Design the larger gear of a spur pair in a robot's wrist drive. The front face is the datum.

Its shaft is hollow, 30 mm outside, with a seat 3 mm deep for a key 5 × 5 × 16, centred at 10 mm. A retaining ring on the shaft stops the gear at 0. Behind it, a 6806 bearing starts at 24 mm; its inner ring is about 33.8 mm across, and only that ring may be touched.

The mating pinion has 24 teeth, module 2, 20° pressure angle, is 20 mm wide from 0 to 20, and stands 66 mm off. On the opposite side a 25 mm shaft passes, also 66 mm off.

The gear sees 20 N m at peak and about 3,900 rpm, in oil, reversing all day. 1,000 a year are needed.

The centre distance fixes 42 teeth, so the wheel is 88 mm across its tips and clears the passing shaft by 9.5 mm.

Tempered 42CrMo4 is turned and broached, then the teeth are hobbed and induction hardened. The bore is ground last, after the heat has done its distorting.

The toothed part is 20 mm wide, like the pinion. The bearing starts 4 mm further back, so a 4 mm hub fills that gap and saves a loose ring. The hub is 34 mm across. Its 0.5 mm chamfer leaves a face of 33 mm, which presses on the inner ring alone.

The key carries the torque: 20 N m at a radius of 15 mm gives 1,330 N. On 11 mm of straight flank, 2 mm high, that is 61 MPa, which tempered steel bears. The keyway runs right through, as a broach needs. It is 2.3 mm deep and the hub's wall only 2 mm, so it slits the hub. The hub carries no torque, and the rest of its face still bears on the ring; the slit's edges must be deburred.

The part in CadQuery (millimetres):

```python
"""A5 wheel."""

import math
import cadquery as cq

KEY = (5, 16, 3)  # key of DIN 6885: width, length, depth of the seat; a shaft of 30 takes a smaller key than its table gives it
EDGE = 0.5
MODULE = 2
WHEEL_TEETH = 42
GEAR_WIDE = 20
BACKLASH = 0.1
WHEEL_HUB = 4


def wheel_shape(bore, hub):
    """The turned blank from its front face at 0; the hub behind the teeth meets the bearing's inner ring."""
    tip, hub_radius, inside = MODULE * (WHEEL_TEETH + 2) / 2, 34 / 2, bore / 2
    back = GEAR_WIDE + hub
    profile = [
        (inside + EDGE, 0),
        (tip - EDGE, 0),
        (tip, EDGE),
        (tip, GEAR_WIDE - EDGE),
        (tip - EDGE, GEAR_WIDE),
        (hub_radius, GEAR_WIDE),
        (hub_radius, back - EDGE),
        (hub_radius - EDGE, back),
        (inside + EDGE, back),
        (inside, back - EDGE),
        (inside, EDGE),
    ]
    return cq.Workplane("XZ").polyline(profile).close().revolve(360, (0, 0), (0, 1))


def keyway_top(bore):
    return bore / 2 + KEY[0] - KEY[2] + 0.3


def keyway(bore, low, high):
    return (
        cq.Workplane("XY", origin=(0, 0, low))
        .box(keyway_top(bore), KEY[0], high - low, centered=(False, True, False))
    )


def flank(module, teeth, count=5):
    """(radius, half angle in degrees) along an involute flank of 20 degrees, from root to tip."""
    pitch, pressure = module * teeth / 2, math.radians(20)
    base, root = pitch * math.cos(pressure), pitch - 1.25 * module
    half = (math.pi * module / 2 - BACKLASH) / (2 * pitch) + math.tan(pressure) - pressure
    radii = [max(base, root) + (pitch + module - max(base, root)) * (k / (count - 1)) ** 1.5 for k in range(count)]
    return [(r, math.degrees(half - math.tan(t := math.acos(min(base / r, 1))) + t)) for r in [root] * (root < base) + radii]


def polar(r, angle):
    return r * math.cos(math.radians(angle)), r * math.sin(math.radians(angle))


def spur_teeth(teeth, low, high):
    side = flank(MODULE, teeth)
    points = [polar(r, 360 * k / teeth + way * a) for k in range(teeth) for way in (-1, 1) for r, a in side[::-way]]
    return cq.Workplane("XY", origin=(0, 0, low)).polyline(points).close().extrude(high - low)


bore = 30
hub = WHEEL_HUB

result = (
    wheel_shape(bore, hub)
    .intersect(spur_teeth(WHEEL_TEETH, -1, GEAR_WIDE + WHEEL_HUB + 1))
    .cut(keyway(bore, 0, GEAR_WIDE + WHEEL_HUB))
)
```
